The two side cases of a tank crawler are tied together low down by two identical parts, front and rear. Origin: the middle of the part, at the cases' underside; x runs across the crawler, y aft.

- Inner case faces at x = ±80. Each case has a notch from below: 22 deep in x, 62 long in y, 10 high, with upper corners of 6 radius.
- M8 threads in the notch roofs at x ±89.5, y ±13, 17 deep.
- The front one holds a scraper from below by M6 screws at x -60, 0 and 60, y -14.
- The rear one carries two zinc anodes with M6 threads on top, at x ±35, y 0. They must have metal contact with the cases.
- Nothing else may hang below the underside.
- Scraper load: 530 N aft at the floor, 65 below.
- Brackish water; 24 a year.

A flat bar does the whole job: 204 × 50 × 10 in 6061, laser-cut and drilled. It fills the notches in length and height and ends flush with the underside. At 50 wide it stays 6 clear of each notch end, so its square edges miss the 6 mm corner radii.

The scraper's 530 N acts 70 below the bar's middle and twists it with 37 N m, half to each side. That gives 3.4 × 18,600/(50 × 10²) = 13 MPa.

All M8 and anode screws are countersunk from below, so no head hangs below the underside. The countersinks are cut after anodising; their bare metal carries the anodes' current through the screws to the cases.

Both bars have the scraper's three threads and the anodes' two holes. One drawing and one drilling jig then serve front and rear.

CAD program (CadQuery, mm):

```python
"""Cross member."""

import cadquery as cq

CLEAR = {3: 3.4, 4: 4.5, 5: 5.5, 6: 6.6, 8: 9, 12: 13}
SUNK = {3: 6.72, 4: 8.96, 5: 11.2, 6: 13.44, 8: 17.92}  # ISO 10642 heads
CASE_X = 80
CROSS_Y = 52
CROSS_W = 50
CROSS_T = 10
CROSS_LAP = 22
CROSS_SCREW_X = 89.5
CROSS_SCREW_Y = 13
SCRAPER_SCREW_X = (-60, 0, 60)
SCRAPER_SCREW_Y = -66
ANODE_X = 35


def corners_of(x, y):
    return [(i * x, j * y) for i in (-1, 1) for j in (-1, 1)]


CROSS_SCREWS, ANODE_SCREWS = corners_of(CROSS_SCREW_X, CROSS_SCREW_Y), [(-ANODE_X, 0), (ANODE_X, 0)]

result = (
    cq.Workplane("XY")
    .box(2 * (CASE_X + CROSS_LAP), CROSS_W, CROSS_T, centered=(True, True, False))
    .edges("|Z")
    .fillet(2)
    .faces("<Z")
    .workplane(centerOption="ProjectedOrigin", origin=(0, 0, 0))
    .pushPoints(CROSS_SCREWS)
    .cskHole(CLEAR[8], SUNK[8], 90)
    .faces("<Z")
    .workplane(centerOption="ProjectedOrigin", origin=(0, 0, 0))
    .pushPoints(ANODE_SCREWS)
    .cskHole(CLEAR[6], SUNK[6], 90)
    .faces(">Z")
    .workplane(centerOption="ProjectedOrigin", origin=(0, 0, 0))
    .pushPoints([(x, SCRAPER_SCREW_Y + CROSS_Y) for x in SCRAPER_SCREW_X])
    .hole(6)
)
```
